Right half of a trimmer's rear handle, closed round a 25.4 mm tube. y runs back from the handle's front end, z up, x right as seen from the front (the operator's left); the left half meets it at x = 0.
- Screws, 3.5 mm, at (y, z): from the right (140, −18), (243, −20); from the left (22, −22), (12, 21), (243, 20).
- The tube has a 5.2 mm side hole at y = 170.
- Throttle lever pivots at (40, −28.5) and swings 20°; lock lever at (64, 19), 7°. Hubs: 6.25 mm bore, ends at x = 16.5.
- A 100 N squeeze puts 130 N upward on the throttle's stop at (94, −22); the lever is 10 mm wide.
- Spring ends to seat: 5.6 mm at (49.5, −14.5), 6 mm at (84, 14.5).
- Stop switch, 17 x 12.8 mm, on top at y = 36.
- A 9 mm conduit leaves at the rear, z = −27. From y = 249 a clamp reaches 24 mm above the axis.
- Gloves, petrol, knocks; 60,000 a year.

So many seats in one shell mean a moulding, in PA6-GF30 with 2.5 mm walls. Stubs, ribs and screw bosses all point along x, so the core draws off straight.

The shell ends 0.15 mm short of the middle. The screws therefore close it on the tube, which three ribs grip, and a 5.1 mm peg enters the tube's hole, so the handle can neither turn nor slide.

Each lever turns on a 6 mm stub, cored to keep its walls even. The throttle's stop is a rib 3.7 mm wide that fills the space between lever and tube, so the tube backs it: 130 N / (3.7 x 4.85 mm) = 7 MPa.

The throttle spring's seat reaches 3 mm past the seam to carry the whole coil, and a lip keeps it from sliding forward. At the rear the handle widens into a 58 mm collar that covers the clamp and pinches the conduit.

The model, in CadQuery:

```python
"""Right grip."""

from math import atan2, cos, degrees, hypot, radians, sin, tan
import cadquery as cq

WALL = 2.5  # moulded walls


def polar(r, angle, about=(0, 0)):
    return about[0] + r * cos(radians(angle)), about[1] + r * sin(radians(angle))


TUBE_D = 25.4
GRIP_HALF, GRIP_ROWS = 21, ((80, 18, 22, -25), (150, 18.5, 22, -26), (217, 18, 20, -23), (235, 28.5, 28.5, -28.5), (261.5, 29, 29, -29))
GRIP_SCREWS = ((1, (140, -18)), (1, (243, -20)), (-1, (22, -22)), (-1, (12, 21)), (-1, (243, 20)))  # side of the head, spot
GRIP_GAP, GRIP_PEG = 0.15, 170  # the screws draw each shell onto the tube, and a peg enters it
TRIGGER_AT = (40, -28.5)
TRIGGER_SWING = 20
LOCKOUT_AT = (64, 19)
PIVOT_D = 6
ARMS = (13.2, 16.5)
TRIGGER_SPRING, LOCKOUT_SPRING, SPRING_SEAT = (49.5, -26), (84, 23), 14.5  # where the springs meet the levers
TRIGGER_SEAT = ((-4.8, -1.8), (-3.3, -1.8), (-3.3, 0), (3.5, 0), (3.5, 1.7), (-4.8, 1.7))  # from the spring's upper end; a lip keeps it from sliding forward
TRIGGER_BLADE = ((3.5, 2.5), (30, 2.5), (57, -14.5), (80, -36.5), (77, -39.6), (53.7, -18.9), (28.4, -3), (3.5, -3))  # from its pivot
SWITCH_AT = (36, 35)


def boss(d, x0, x1, at, draft):
    """Round bosses along x, d across at x0, that narrow toward x1."""
    h = abs(x1 - x0)
    cones = [
        cq.Solid.makeCone(d / 2, d / 2 - h * tan(radians(draft)), h, cq.Vector(x0, y, z), cq.Vector(x1 - x0, 0, 0))
        for y, z in at
    ]
    return cq.Workplane(obj=cq.Compound.makeCompound(cones))


def pad(outline, x0, x1, r=0, draft=0):
    """A polygon with round corners, drawn at x0, that narrows toward x1."""
    sketch = cq.Sketch().polygon([*outline, outline[0]])
    if r:
        sketch = sketch.vertices().fillet(r)
    return cq.Workplane("YZ", origin=(x0, 0, 0)).placeSketch(sketch).extrude(x1 - x0, taper=draft)


def flared(outline, x0, x1, draft):
    """A polygon with sharp corners, drawn at x0, that widens toward x1."""
    start = cq.Wire.makePolygon([cq.Vector(x0, y, z) for y, z in outline], close=True)
    end = start.offset2D(abs(x1 - x0) * tan(radians(draft)), "intersection")[0].translate(cq.Vector(x1 - x0, 0, 0))
    return cq.Workplane(obj=cq.Solid.makeLoft([start, end], True))


def rect(x0, x1, y0, y1):
    (x0, x1), (y0, y1) = sorted((x0, x1)), sorted((y0, y1))
    return [(x0, y0), (x1, y0), (x1, y1), (x0, y1)]


def beyond(x):
    """All the space on the right of x."""
    return cq.Workplane("YZ", origin=(x, 0, 0)).rect(800, 800).extrude(100)


def grip_form(wall=0):
    """The right half's outside, or with wall its inside."""
    sides = []
    for x, end, top, low in ((0, 0, 0, 0), (12 - wall / 2, 0.5, 0.4, 0.4), (GRIP_HALF - wall, 5, 10, 7)):  # switch box
        y0, y1, z1, z0 = end, 88 - end, SWITCH_AT[1] - top, low - 47
        outline = [(y0, -17), (y0 + 34, z0), (y1 - 22, z0), (y1, -22), (y1, z1 - 12), (y1 - 10, z1 - 1), (52, z1), (20, z1), (y0, z1 - 8)]
        side = cq.Wire.makePolygon([cq.Vector(x, y, z) for y, z in outline], close=True)
        sides.append(side.offset2D(-wall, "intersection")[0] if wall else side)
    box = cq.Workplane(obj=cq.Solid.makeLoft(sides, True))

    rings = []
    for y, half, top, low in GRIP_ROWS:  # handle and collar
        y_ring = y + (wall if y == GRIP_ROWS[-1][0] else 0.3 * wall)
        ring = cq.Workplane("XZ", origin=(0, y_ring, (top + low) / 2)).ellipse(half - wall, (top - low) / 2 - wall + 0.01)
        rings.append(ring.val())
    handle = cq.Workplane(obj=cq.Solid.makeLoft(rings, True))
    return box.union(handle).intersect(beyond(0))


def blade(k, swing=0):
    """Corner k of the trigger's blade, in the grip."""
    y, z = TRIGGER_BLADE[k]
    return polar(hypot(y, z), degrees(atan2(z, y)) + swing, TRIGGER_AT)


heads, bosses = ([spot for head, spot in GRIP_SCREWS if head == s] for s in (1, -1))
pivots, seat = [TRIGGER_AT, LOCKOUT_AT], [(TRIGGER_SPRING[0] + y, z - SPRING_SEAT) for y, z in TRIGGER_SEAT]
(ya, za), (yb, zb) = blade(1, TRIGGER_SWING), blade(2, TRIGGER_SWING)
stop = [(ya + (yb - ya) * part, za + (zb - za) * part) for part in (0.8, 0.92)]

panel = pad([(146, -4), (160, 6), (208, 6), (214, -12), (152, -12)], 25, 10, 2, 2).cut(grip_form(0.6))  # sunk side panel
skin = grip_form().cut(panel).cut(boss(8, 30, 4, heads, 1))

inside = grip_form(WALL)
room = (
    inside
    .union(pad(rect(76, 139, 15, 27.3), 0, 5.4, draft=1))  # the lockout's slot; its upper end is the stop
    .union(pad([blade(6), blade(5), (106, -30), (106, -19), (68, -19)], 0, 5.4, draft=1))  # the trigger's slot; its floor is the stop
    .cut(boss(11.5, 30, 0, heads, 1))
    .cut(boss(7.6, 30, 0, bosses, 0.52))
    .cut(boss(8.5, 20, ARMS[1] + 0.2, pivots, 1))
    .cut(boss(PIVOT_D, ARMS[1] + 0.2, TUBE_D / 2, pivots, 0.6))
    .union(boss(2.4, TUBE_D / 2, ARMS[1], pivots, 1))
    .cut(pad(rect(LOCKOUT_SPRING[0] - 3.5, LOCKOUT_SPRING[0] + 3.5, SPRING_SEAT + 0.2, SPRING_SEAT - 2.8), 20, 0, draft=0.6))  # seat of the lockout's spring
    # seat of the trigger's spring and the stop at full throttle
    .cut(flared(seat, 0, 20, 0.6))
    .cut(flared([*stop, (stop[1][0], -10), (stop[0][0], -10)], 0, 20, 0.55))
)
for y in (120, GRIP_PEG, 218):  # ribs that grip the tube
    room = room.cut(pad(rect(y - 1.3, y + 1.3, -7, 7), 20, 0, draft=1))

tube = cq.Workplane("ZX", origin=(0, -1, 0)).circle(TUBE_D / 2).extrude(271)
shell = (
    skin
    .cut(room)
    .cut(tube)
    .union(boss(5.1, 16.5, 10.7, [(GRIP_PEG, 0)], 1))
    .cut(pad(rect(SWITCH_AT[0] - 8.7, SWITCH_AT[0] + 8.7, 28, 40), 0, 6.6, draft=1))
    .cut(pad(rect(250, 266, -32, -22), 0, 4.1, 3, 1))  # the conduit is pinched here
    .cut(boss(3.9, 0, 4, heads, 1))
    .cut(boss(2.9, 0, 20, bosses, 0.5).intersect(inside))  # pilot holes, down to the wall
    .intersect(beyond(GRIP_GAP))
    .union(pad(seat, GRIP_GAP, -3))
)

result = shell
```
